A thin deck on top of a racing drone needs stiffening along its left edge, and its screws need somewhere to seat. Positions are in mm from the deck's centre, x to the left and y to the rear.

- The part lies flat on the 2 mm deck. The deck's edge runs at x = 23.3 near both ends and at x = 18.5 between.
- M3 screws come down through part and deck into posts at (19.75, −29) and (19.75, 29).
- An action camera may be strapped on top, so nothing may stand above the part.
- The strap's slots in the deck reach to x = 10.5 at y = ±20 and stay open.
- A 5 x 2 mm slot in the deck at (19.75, 22), long side along y, also stays open.
- Propellers pass just outside the deck's edge.
- Yearly need: 1,000.

Lying on the deck, a 2 mm strip doubles the thickness along the edge, where the posts hold it. Besides the screws' clamping force, the strip carries a share of the deck's bending. Phenolic laminate suits that: 10 N midway between the screws, which are 58 mm apart, would stress the strip's waist to 32 MPa even without the deck's help, and the laminate bears about 100 MPa. It can be routed from sheet.

The outer edge follows the deck exactly, so nothing reaches farther toward the propellers. The inner edge runs at x = 11.7, which keeps 1.2 mm clear of the strap slots and makes the waist 6.8 mm wide.

Both M3 holes are countersunk to 6 mm, so the heads finish flush under a strapped camera. The sinks are 1.4 mm deep and leave 0.6 mm of straight hole. At the rim of the head only about 0.4 mm of laminate remains to the outer edge, so these screws must be tightened gently. The deck's small slot is repeated through the strip.

The part in CadQuery (millimetres):

```python
"""Left rail."""

import cadquery as cq

THIN = 2
POST_X = 19.75
POST_Y = 29
M3_HOLE = 3.2
EAR_SLOT, EAR_SLOT_Y = (5, 2), 22
SINK_D = 6
TOP_SIDE = [(23.3, -32.5, 3.5), (23.3, -27.3, 3.5), (18.5, -22, 6), (18.5, 15, 6), (22.6, 19, 3), (23.3, 32.5, 3.4), (17.8, 32.5, 3.4)]
RAIL_OUTLINE = [(11.7, -32.5, 2.5), *TOP_SIDE, (14.8, 28.2, 1.5), (11.7, 27.5, 2)]


def outline(corners):
    """A closed sketch through (x, y, corner radius)."""
    points = [c[:2] for c in corners]
    sketch = cq.Sketch().polygon([*points, points[0]])
    for x, y, r in corners:
        if r:
            sketch = sketch.vertices(cq.selectors.NearestToPointSelector((x, y, 0))).fillet(r).reset()
    return sketch


rail = (
    cq.Workplane("XY")
    .placeSketch(outline(RAIL_OUTLINE))
    .extrude(THIN)
    .faces(">Z")
    .workplane(origin=(0, 0, THIN))
    .pushPoints([(POST_X, POST_Y), (POST_X, -POST_Y)])
    .cskHole(M3_HOLE, SINK_D, 90)
)
ear_slot = cq.Workplane("XY").center(POST_X, EAR_SLOT_Y).slot2D(*EAR_SLOT, angle=90).extrude(THIN)

result = rail.cut(ear_slot)
```
